Paper dust must be kept out of a pulley housing whose outer end is open, yet a fitter takes this cover off whenever the belt is tensioned. The housing's end face is 40 mm wide and 51 mm high; from its centre, the opening is 25 mm wide and runs from 15.5 mm below to 23.2 mm above, and four M3 tapped holes with 4.8 mm of thread stand on 30 mm across by 42 mm up. It carries no load, and 2,000 a year are needed.

This is an unloaded cover with a shaped front, needed in thousands, so it is die-cast in A380, tumbled and painted all over. Nothing is machined: the back is flat and forms the parting face, and walls and screw holes have 2° of draft.

At 38 x 48 mm it covers the opening and stays inside the housing's edges, so small errors in position don't show as an overhang.

The corners are 2 mm thick. An M3 x 6 button screw then has 4 mm in the thread and doesn't bottom. The middle rises to 3.5 mm and is notched 3.4 mm from each screw's centre, which clears the 5.7 mm heads. A flat oval, 28 x 12 mm, stands another 0.5 mm proud, a little higher than the screw heads.

The model, in FreeCAD:

```python
"""End cap."""

import math
import FreeCAD as App
import Part
from FreeCAD import Vector

CLEAR = {2.5: 2.9, 3: 3.4, 4: 4.5, 5: 5.5}
CAP_HOLES = (30, 42)
DRAFT = 2
CAP_W, CAP_H, CAP_R, CAP_EAR_T, CAP_T = 38, 48, 3, 2, 3.5
CAP_OVAL, CAP_OVAL_H = (28, 12), 0.5
CAP_MARGIN, CAP_NOTCH, CAP_BEVEL = 0.5, 3.4, 25


def grid(a, b):
    """The corners of a centred rectangle."""
    return [(i * a / 2, j * b / 2) for i, j in ((-1, -1), (1, -1), (1, 1), (-1, 1))]


def outline(corner, z):
    """A closed wire from the points of its +x +y corner, the middle three on an arc."""
    corners = []
    for i, j in grid(2, 2):
        pts = [Vector(i * x, j * y, z) for x, y in corner]
        if i * j < 0:
            pts.reverse()
        corners.append(pts)
    mid = len(corner) // 2
    edges = []
    for k, pts in enumerate(corners):
        edges.append(Part.LineSegment(corners[k - 1][-1], pts[0]).toShape())
        for p, q in zip(pts[:mid - 1], pts[1:mid]):
            edges.append(Part.LineSegment(p, q).toShape())
        edges.append(Part.Arc(pts[mid - 1], pts[mid], pts[mid + 1]).toShape())
        for p, q in zip(pts[mid + 1:-1], pts[mid + 2:]):
            edges.append(Part.LineSegment(p, q).toShape())
    return Part.Wire(edges)


def base_outline(inset, z):
    """The rounded rectangle of the base, moved in by inset."""
    x, y, r = CAP_W / 2 - inset, CAP_H / 2 - inset, CAP_R - inset
    d = r * (1 - math.sqrt(0.5))
    return outline([(x, y - r), (x - d, y - d), (x - r, y)], z)


def panel_outline(inset, z):
    """The notched rectangle of the panel, moved in by inset."""
    x, y = CAP_W / 2 - CAP_MARGIN - inset, CAP_H / 2 - CAP_MARGIN - inset
    cx, cy = CAP_HOLES[0] / 2, CAP_HOLES[1] / 2
    r = CAP_NOTCH + inset
    d = r * math.sqrt(0.5)
    return outline([(x, cy - r), (cx, cy - r), (cx - d, cy - d), (cx - r, cy), (cx - r, y)], z)


draft = CAP_EAR_T * math.tan(math.radians(DRAFT))
cap = Part.makeLoft([base_outline(0, 0), base_outline(draft, CAP_EAR_T)], True, True)

# Raised panel, notched round the screw heads
bevel = (CAP_T - CAP_EAR_T) * math.tan(math.radians(CAP_BEVEL))
panel = Part.makeLoft([panel_outline(0, CAP_EAR_T), panel_outline(bevel, CAP_T)], True, True)
cap = cap.fuse(panel).removeSplitter()

# Oval boss with a bevelled rim
ovals = []
for rise in (0, CAP_OVAL_H):
    oval = Part.Ellipse(Vector(0, 0, CAP_T + rise), CAP_OVAL[0] / 2 - rise, CAP_OVAL[1] / 2 - rise)
    ovals.append(Part.Wire([oval.toShape()]))
cap = cap.fuse(Part.makeLoft(ovals, True)).removeSplitter()

for x, y in grid(*CAP_HOLES):
    cap = cap.cut(Part.makeCone(CLEAR[3] / 2, CLEAR[3] / 2 + draft, CAP_EAR_T, Vector(x, y, 0)))

result = cap
Part.show(result)
```
